Two toothed belts run along the right side of a robot's forearm, and need a cover against dust, spatter and fingers. Datum: wrist bend axis where it meets the forearm's joint face; u runs back along the forearm, v up, in mm.

- The joint face is flat, from u = −54 to 408. Its half height grows from 53 at the round front end to 65 at u = 275, and stays there.
- M4 threads in it: u = −48, v = 0; u = 27, v = ±50; u = 116, v = ±53.2; u = 208, v = ±56.6; u = 280, v = ±59; u = 401, v = ±35.
- Pulleys and shaft ends stand up to 10.5 above the face and spin at up to 6,000 rpm. The two pulleys that stand above it are 32 across, at u = 0, v = 0 and u = 338, v = 37; the belt between them stands 8 above the face.

There is no load but knocks against fixtures. Keep it light, as it hangs far out on the arm, and shallow. The run is 600 a year, without press tools or metal moulds.

A shallow aluminium shell does it. Sand casting suits the long tapering outline and needs only a pattern, where a drawn sheet cover would need a press tool.

The inside lies 14 mm above the joint face, 3.5 mm clear of the highest pulley. With a 4 mm top the cover is 18 mm high; its side walls are 5 mm thick. Its sides lean by 5°, so it leaves the sand easily, and its outer edge is rounded by 5 mm, so that it slides off fixtures.

Each of the eleven screws has a cast boss of its own. Round scallops, 14.3 mm across, are milled down to 6 mm above the joint. So the screws stay short, and their heads lie below the cover's top.

The casting is made open side up with a riser on each boss, because the bosses are thicker than the wall and would otherwise shrink hollow. The joint face is milled flat, then the cover is painted.

The part in build123d (millimetres):

```python
"""Side cover. From the brief's datum: x = u - 675, z = v, and y points out of the joint face, which lies at y = 120."""

import math
from functools import cache
from typing import NamedTuple
from build123d import *

FOREARM_LENGTH = 675  # from the origin to the wrist bend axis
UP = Location()
LEFT = Rot(90, 0, 0)
RIGHT = Rot(-90, 0, 0)
STOCK = 3  # on cast faces that are machined
DRAFT = 1.5
PITCH = {2.5: 0.45, 3: 0.5, 4: 0.7, 5: 0.8, 6: 1, 8: 1.25, 10: 1.5, 12: 1.75}
TAP_DRILL = {2.5: 2.05, 3: 2.5, 4: 3.3, 5: 4.2, 6: 5, 8: 6.8, 10: 8.5, 12: 10.2}
CLEAR = {3: 3.4, 4: 4.5, 5: 5.5, 6: 6.6, 8: 9, 10: 11, 12: 13.5}


class Flat(NamedTuple):
    """A milled face; with corner radius r it is a closed patch, else it is open all round."""

    at: Location
    length: float
    width: float
    r: float = 0
    over: float = 9  # how high the cast metal may stand above it


class Seat(NamedTuple):
    """A round recess or bore. cored: the hole that is there before; lead: the chamfer of a fit."""

    at: Location
    d: float
    depth: float
    cored: float = 0
    lead: float = 0
    over: float = 0


class Holes(NamedTuple):
    spots: list
    d: float
    depth: float
    kind: str = "through"  # or blind, tapped, tapped through, reamed
    sink: float = 0  # counterbore or spot face, whose floor is at the spot
    over: float = 0


def spots(way, *points):
    return [Pos(*point) * way for point in points]


def drill_size(holes):
    if holes.kind == "reamed":
        return round(holes.d - 0.2, 1) if holes.d < 13 else round(holes.d) - 0.5
    return TAP_DRILL[holes.d] if "tapped" in holes.kind else holes.d


def drill_depth(holes):
    return holes.depth + {"tapped": 3 * PITCH.get(holes.d, 0), "reamed": 2}.get(holes.kind, 0)


def machine(*features):
    """Cuts the features from the part being built."""
    for f in features:
        if isinstance(f, Flat):
            x, y = f.length / 2, f.width / 2
            extrude(Face(outline(f.at, (-x, -y, f.r), (x, -y, f.r), (x, y, f.r), (-x, y, f.r))), f.over, dir=Plane(f.at).z_dir, mode=Mode.SUBTRACT)
        elif isinstance(f, Seat):
            mouth = [(f.d, -f.lead), (f.d + 2 * f.lead, 0), (0, 0)] if f.lead else [(f.d, f.over), (0, f.over)]
            spin(f.at, (0, -f.depth), (f.d, -f.depth), *mouth, mode=Mode.SUBTRACT)
        else:
            point = [(0, -f.depth), (f.d, -f.depth)]
            if f.kind in ("tapped", "reamed"):
                core = drill_size(f)
                point = [(0, -drill_depth(f)), (core, -drill_depth(f)), (core, -f.depth), (f.d, -f.depth)]
            mouth = [(f.d, 0), (f.sink, 0), (f.sink, f.over), (0, f.over)] if f.sink else [(f.d, f.over), (0, f.over)]
            cutter = Solid.revolve(half_section(UP, *point, *mouth), 360, Axis.Z)
            add([spot * cutter for spot in f.spots], mode=Mode.SUBTRACT)


def outline(at, *corners):
    """A closed wire in the plane at, through corners (u, v) or (u, v, radius); a negative radius is a chamfer."""
    points, bends = [Vector(c[0], c[1]) for c in corners], []
    for k, corner in enumerate(corners):
        p, r = points[k], corner[2] if len(corner) > 2 else 0
        a, b = (points[k - 1] - p).normalized(), (points[(k + 1) % len(points)] - p).normalized()
        half = math.radians(a.get_angle(b)) / 2
        if r > 0:
            bends.append((p + a * (r / math.tan(half)), p + (a + b).normalized() * (r / math.sin(half) - r), p + b * (r / math.tan(half))))
        else:
            bends.append((p - a * r, p - b * r) if r else (p,))
    edges = []
    for bend, following in zip(bends, bends[1:] + bends[:1]):
        edges += [(Edge.make_line if len(bend) == 2 else Edge.make_three_point_arc)(*bend)] if len(bend) > 1 else []
        edges += [Edge.make_line(bend[-1], following[0])] if (bend[-1] - following[0]).length > 1e-6 else []
    return at * Wire(edges)


def inset(corners, by):
    """The corners of an anticlockwise outline, moved inward."""
    points, moved = [Vector(c[0], c[1]) for c in corners], []
    for k, corner in enumerate(corners):
        a, b = (points[k] - points[k - 1]).normalized(), (points[(k + 1) % len(points)] - points[k]).normalized()
        p = points[k] + Vector(-a.Y - b.Y, a.X + b.X) * (by / (1 + a.dot(b)))
        r = corner[2] if len(corner) > 2 else 0
        moved.append((p.X, p.Y, r and max(r - by * math.copysign(1, a.cross(b).Z), 1)))
    return moved


def half_section(at, *corners):
    """For a revolve about z of at: corners (diameter, z) or (diameter, z, radius)."""
    return Face(outline(at * LEFT, *[(c[0] / 2, *c[1:]) for c in corners]))


def spin(at, *corners, mode=Mode.ADD):
    revolve(half_section(at, *corners), Axis(at.position, Plane(at).z_dir), mode=mode)


def drafted(at, corners, z0, z1, draft=DRAFT, mode=Mode.ADD):
    """A prism that is widest at z = 0 of at, the parting, and narrows from there."""
    levels = sorted({z0, z1, min(max(0, z0), z1)})
    add(Solid.make_loft([outline(at * Pos(0, 0, z), *inset(corners, abs(z) * math.tan(math.radians(draft)))) for z in levels], ruled=True), mode=mode)


ROOT_X = -267
SIDE_JOINT = 120
SIDE_BACK = 138
ROOT_HALF = 65
TAPER_X = -400
END_D = 108
SIDE_OUTLINE = (-729, -53, 52.5), (TAPER_X, -ROOT_HALF, 400), (ROOT_X, -ROOT_HALF, 8), (ROOT_X, ROOT_HALF, 8), (TAPER_X, ROOT_HALF, 400), (-729, 53, 52.5)


def half_height(x):
    return min(ROOT_HALF, ROOT_HALF + (x - TAPER_X) * (ROOT_HALF - 53) / (TAPER_X + FOREARM_LENGTH + END_D / 2))


SIDE_SPOTS = [(x, side * (half_height(x) - 6)) for x in (-395, -467, -559, -648) for side in (-1, 1)] + [(ROOT_X - 7, -35), (ROOT_X - 7, 35), (-FOREARM_LENGTH - END_D / 2 + 6, 0)]
SIDE_GRIP, SIDE_SCALLOP, SIDE_WALL = 6, 14.3, 4
SIDE_PARTING, SIDE_HEIGHT = Pos(0, SIDE_JOINT - STOCK, 0) * RIGHT, SIDE_BACK - SIDE_JOINT + STOCK
SIDE_COVER_SCREWS = spots(RIGHT, *[(x, SIDE_JOINT + SIDE_GRIP, z) for x, z in SIDE_SPOTS])
SIDE_COVER_CUTS = [
    Flat(Pos((ROOT_X - 729) / 2, SIDE_JOINT, 0) * LEFT, 480, 2 * ROOT_HALF + 12),
    Holes(SIDE_COVER_SCREWS, CLEAR[4], SIDE_GRIP, sink=SIDE_SCALLOP, over=SIDE_BACK - SIDE_JOINT - SIDE_GRIP + 1),
]


@cache
def side_cover_skin():
    """As cast, with its stock; the mould parts at the joint face."""
    with BuildPart() as cover:
        drafted(SIDE_PARTING, SIDE_OUTLINE, 0, SIDE_HEIGHT, 5)
        fillet(cover.faces().sort_by(Axis.Y)[-1].edges(), 5)
    return cover.part


@cache
def side_cover_room():
    """The hollow; it runs on past the joint face, so that it cuts right through."""
    with BuildPart() as room:
        drafted(SIDE_PARTING, inset(SIDE_OUTLINE, SIDE_WALL + 1), -20, SIDE_HEIGHT - SIDE_WALL, 5)
        fillet(room.faces().sort_by(Axis.Y)[-1].edges(), 2)
        for x, z in SIDE_SPOTS:
            spin(SIDE_PARTING * Pos(x, z, 0), (0, -20), (23, -20), (20, 0), (23, SIDE_HEIGHT), (0, SIDE_HEIGHT), mode=Mode.SUBTRACT)
    return room.part


skin = side_cover_skin()
room = side_cover_room()
cuts = SIDE_COVER_CUTS

with BuildPart() as part:
    add(skin)
    if room:
        add(room, mode=Mode.SUBTRACT)
    machine(*cuts)

result = part.part
```
